- Covers the keypad, height knob and safety key on top of a robotic mower. It must keep the key in while shut.
- Datum: the hinge axis at the lid's front, a 3 mm pin through two fixed arms, each from 14 to 18 mm off the centre line.
- Deck below: 9 mm under the axis in front, rising to 9 mm above it from about 100 mm behind.
- Knob: 50 mm behind the axis, 44 mm across, top 7 mm above it. Key: 121 mm behind, top 19 mm above, in a pocket 8 mm deep.
- Latch: a notch in a sprung button, 201 mm behind, 22 mm wide, with its roof 12.4 mm above the axis.
- A 6 × 3 mm magnet, 53 mm behind and 37 mm to one side, lower face 6.7 mm below the axis and north pole down, tells a sensor under the deck that the lid is shut.
- A moving cover leaves 10 mm ahead of the axis and 52.5 mm to each side.
- Sun and rain; 20,000 a year.

The lid lies in full sun, so I mould it in ASA, with a 2.2 mm wall. Its lower edge rises in one straight slope from 15 to 105 mm behind the axis, so just before the deck's step it leaves a gap of up to 14 mm at each side. The crown rises toward the rear and clears the key by only about 3 mm; with 8 mm of pocket, the key can't come out while the lid is shut.

Four hinge lugs, 1.8 mm thick, straddle the two arms with 0.3 mm of play on each side, so the lid can't wander sideways. Their holes are 3.2 mm for the 3 mm pin, and two pins in the mould form them.

At the rear a tongue 20 mm wide reaches 3.7 mm out from the wall, the last 1.3 mm of it into the button's notch. Its underside is sloped, so that pressing the lid down pushes the button aside.

The magnet is glued, north pole down, into a 6.15 mm pocket in a boss that hangs from the crown to 2.3 mm above the deck, over the sensor.

The model, in build123d:

```python
"""Keypad lid, drawn where it sits on the mower: x runs from nose to tail with 0 at the rear axle, z = 0 is the lawn, and the hinge axis lies at x = -205, z = 217."""

import math
from build123d import *

def oblong(x0, x1, y0, y1, r=0):
    return [(x0, y0, r), (x1, y0, r), (x1, y1, r), (x0, y1, r)]


KNOB_DECK = 208
KEYPAD_DECK = 226
LID_HINGE = (-205, 217)
LID_HALF = 52
LID_ENDS = (-214, -6)
LID_MAGNET = (-152, 37, KNOB_DECK + 2.3)


def tan(degrees):
    return math.tan(math.radians(degrees))


def corner_arcs(corners, z, inset):
    """Start, middle and end of each corner (x, y, radius) of an outline that is moved inward by inset."""
    spots = [Vector(c[0], c[1], z) for c in corners]
    way = math.copysign(1, sum(a.X * b.Y - b.X * a.Y for a, b in zip(spots, spots[1:] + spots[:1])))
    arcs = []
    for k, corner in enumerate(corners):
        a, b = (spots[k] - spots[k - 1]).normalized(), (spots[(k + 1) % len(spots)] - spots[k]).normalized()
        mitre = Vector(-a.Y - b.Y, a.X + b.X) * (way / (1 + a.dot(b)))
        convex, tip = math.copysign(1, a.cross(b).Z * way), spots[k] + mitre * inset
        r = max(corner[2] - convex * inset, 0.3) if len(corner) > 2 and corner[2] else 0
        run = r * math.sqrt(max(1 - a.dot(b), 0) / (1 + a.dot(b)))
        arcs.append((tip - a * run, tip + mitre * (convex * r * (1 - 1 / mitre.length)), tip + b * run))
    return arcs


def outline(corners, z=0, inset=0):
    arcs, edges = corner_arcs(corners, z, inset), []
    for (start, middle, end), after in zip(arcs, arcs[1:] + arcs[:1]):
        edges += [Edge.make_three_point_arc(start, middle, end)] if (end - start).length > 1e-6 else []
        edges.append(Edge.make_line(end, after[0]))
    return Wire(edges)


def between(near, far):
    """A solid of planes and cones between two like outlines, each (corners, z, inset)."""
    first, last, faces = corner_arcs(*near), corner_arcs(*far), [Face(outline(*near)), Face(outline(*far))]
    for a, b, next_a, next_b in zip(first, last, first[1:] + first[:1], last[1:] + last[:1]):
        faces.append(Face(Wire.make_polygon([a[2], next_a[0], next_b[0], b[2]])))
        if (a[2] - a[0]).length > 1e-6:
            arcs = [Edge.make_three_point_arc(*arc) for arc in (a, b)]
            if (arcs[0].arc_center - arcs[1].arc_center).cross(Vector(0, 0, 1)).length < 1e-6:
                faces.append(Face.revolve(Edge.make_line(a[0], b[0]), math.degrees(arcs[0].length / arcs[0].radius), Axis(arcs[0].arc_center, (a[1] - a[0]).cross(a[2] - a[1]))))
            else:
                faces.append(Face.make_surface_from_curves(*arcs))
    return Solid(Shell(faces)).fix()


def block(corners, z0, z1, draft=1.0, inset=0, edge=0):
    """The outline at z0, drawn to z1 and narrowing by the draft (widening, if that is negative); edge rounds the far end."""
    solid = between((corners, z0, inset), (corners, z1, inset + abs(z1 - z0) * tan(draft)))
    return solid.fillet(edge, solid.edges().filter_by(lambda e: abs((e @ 0).Z - z1) + abs((e @ 1).Z - z1) < 1e-4)) if edge else solid


def peg(at, d, z0, z1, draft=1.0):
    """A round boss or core pin, d across at z0."""
    plane, far = Plane((at[0], at[1], z0), z_dir=(0, 0, z1 - z0)), d / 2 - abs(z1 - z0) * tan(draft)
    return Solid.make_cone(d / 2, far, abs(z1 - z0), plane) if draft else Solid.make_cylinder(d / 2, abs(z1 - z0), plane)


def across(corners, y0, y1, draft=0.0, inset=0):
    """An outline (x, z, radius) drawn from y0 to y1."""
    return Plane.XZ.location * block(corners, -y0, -y1, draft, inset)


def pin_across(at, d, y0, y1):
    return Solid.make_cylinder(d / 2, y1 - y0, Plane((at[0], y0, at[1]), z_dir=(0, 1, 0)))


def keypad_lid_body(wall):
    (nose, tail), half = LID_ENDS, LID_HALF
    plan = block([(nose, -half, 36), (tail, -half, 5), (tail, half, 5), (nose, half, 36)], KNOB_DECK + 1, 250, 1.5, wall)
    crown = [(nose - 6, 227 - wall), (-110, 239 - wall), (tail + 6, 244.6 - wall)]
    side = Wire([Edge.make_three_point_arc(*crown), *Wire.make_polygon([crown[2], (tail + 6, 200), (nose - 6, 200), crown[0]], close=False).edges()])
    body = (plan & Solid.extrude(Face(Plane.XZ.offset(-60).location * side), (0, -120, 0))).solid()
    return body.fillet(4 - wall, body.faces().sort_by(Axis.Z)[-1].edges())


def keypad_lid_relief():
    return across([(-190, KNOB_DECK + 1), (-100, KEYPAD_DECK), (10, KEYPAD_DECK), (10, 200), (-190, 200)], -60, 60)


(x, z), tail = LID_HINGE, LID_ENDS[1]
tongue = [(tail - 2, KEYPAD_DECK), (tail + 1.4, KEYPAD_DECK), (tail + 3.2, KEYPAD_DECK + 2.3), (tail + 3.2, KEYPAD_DECK + 3.3), (tail - 2, KEYPAD_DECK + 3.3)]
with BuildPart() as lid:
    add(keypad_lid_body(0))
    add([keypad_lid_body(2.2), keypad_lid_relief()], mode=Mode.SUBTRACT)
    add([block(oblong(x - 4, x + 4, y - 0.9, y + 0.9), 227.6, z - 4, 0.5) for y in (-19.2, -12.8, 12.8, 19.2)])
    add([across(tongue, -10, 10), peg(LID_MAGNET, 8.8, LID_MAGNET[2], 233.5, -0.5)])
    add([pin_across(LID_HINGE, 3.2, -60, 60), peg(LID_MAGNET, 6.15, LID_MAGNET[2], LID_MAGNET[2] + 3, 0.5), peg(LID_MAGNET, 5.6, LID_MAGNET[2] + 2, 232.5, 0.5)], mode=Mode.SUBTRACT)

result = lid.part
```
